- Vertical shaft on which a robot's compartment door swings through 90°.
- Datum: top of the lower bush's flange, z up.
- Lower bush: 8 mm bore, from z −5.5 to 0. Upper bush: 8 mm bore, from z 33 to 38.5.
- Door arm: 6 mm thick, underside at z 20.5, with a 12 mm pilot hole and three 4.5 mm holes on a 21 mm circle.
- Gear clutch: 8 mm bore, sits from z 39 upward. Its M4 set screw presses at z 42.25.
- Torque through the clutch: up to 1.9 N m.
- A pull on the locked door puts up to about 415 N sideways on the arm.
- Indoors, no regular lubrication; 240 a year.

Every neighbour sits on one axis, so this is a turned part. Stainless 303 cuts freely and needs no plating that would alter the journals.

The shoulder at z 0 carries the door's weight on the lower bush. A 30 mm flange, 6 mm thick, takes the arm on its top face with three M4 threads. A pilot of 11.96 mm centres the arm, so the screws only clamp. The upper shoulder ends at 32.8, which leaves 0.2 mm end play.

Of 415 N at the arm, the upper bush takes 415 × 26.3/38.5 = 283 N. That is 6.4 MPa on the bush and about 21 MPa bending in the pilot, so the 8 mm journals are ample.

The top 9 mm have a flat, about 0.8 mm deep, for the clutch's set screw. It begins above the upper bush and leaves that journal round. The flat and threads are milled after turning.

The model, in build123d:

```python
"""Door spindle."""

from build123d import *

PAN = 3  # chassis and floor pans
PLATE = 4  # deck and motor plates
LEAD_IN = 0.5  # chamfer on shaft ends and seats
CAB_Z = 272
BAY_DROP = 314  # from the upper bay to the lower
PAN_Z = CAB_Z + BAY_DROP
ARM_Z = 610.5
ARM_PCD = 21
JOURNAL_D, SPINDLE_D, PILOT_D, FLANGE_D, FLANGE_T, SPINDLE_FLAT = 8, 14, 12, 30, 6, 0.8
PLAY, END_PLAY = 0.04, 0.2  # off a shaft or pilot in its bore, and along a spindle
STAND_H = 35  # standoffs under a motor plate
MOTOR_Z = PAN_Z + PAN + STAND_H
GEAR_Z = MOTOR_Z + PLATE + 1
LOW, HIGH = (Align.CENTER, Align.CENTER, Align.MIN), (Align.CENTER, Align.CENTER, Align.MAX)


def polygon(points):
    with BuildSketch() as sketch:
        Polygon(*[(p.X, p.Y) if isinstance(p, Vector) else p for p in points], align=None)
    return sketch.sketch


def lathe(*profile):
    """A body of revolution about z, through points (radius, z)."""
    revolve(Plane.XZ * polygon(profile), Axis.Z)


SPINDLE_Z = PAN_Z + PAN + 1  # its shoulder stands on the lower bush
SPINDLE_STEPS = [(JOURNAL_D - PLAY, -5.5), (SPINDLE_D, 0), (FLANGE_D, ARM_Z - FLANGE_T - SPINDLE_Z), (PILOT_D - PLAY, ARM_Z - SPINDLE_Z),
                 (JOURNAL_D - PLAY, MOTOR_Z - 1 - END_PLAY - SPINDLE_Z)]  # diameter, and where it begins
SPINDLE_FLAT_Z = GEAR_Z - SPINDLE_Z
SPINDLE_TOP = SPINDLE_FLAT_Z + 9

ends = [z for _, z in SPINDLE_STEPS[1:]] + [SPINDLE_TOP]
with BuildPart() as spindle:
    lathe((0, SPINDLE_STEPS[0][1]), *[(d / 2, z) for (d, start), end in zip(SPINDLE_STEPS, ends) for z in (start, end)], (0, SPINDLE_TOP))
    rims = spindle.edges().filter_by(GeomType.CIRCLE).group_by(Axis.Z)
    chamfer([*rims[0], *rims[-1], rims[-2].sort_by(SortBy.RADIUS)[-1]], LEAD_IN)
    with Locations((JOURNAL_D - SPINDLE_FLAT, 0, SPINDLE_FLAT_Z)):
        Box(JOURNAL_D, JOURNAL_D, SPINDLE_TOP, align=LOW, mode=Mode.SUBTRACT)
    with Locations(Pos(0, 0, ARM_Z - SPINDLE_Z)), PolarLocations(ARM_PCD / 2, 3):
        Cylinder(2, FLANGE_T, align=HIGH, mode=Mode.SUBTRACT)

result = spindle.part
```
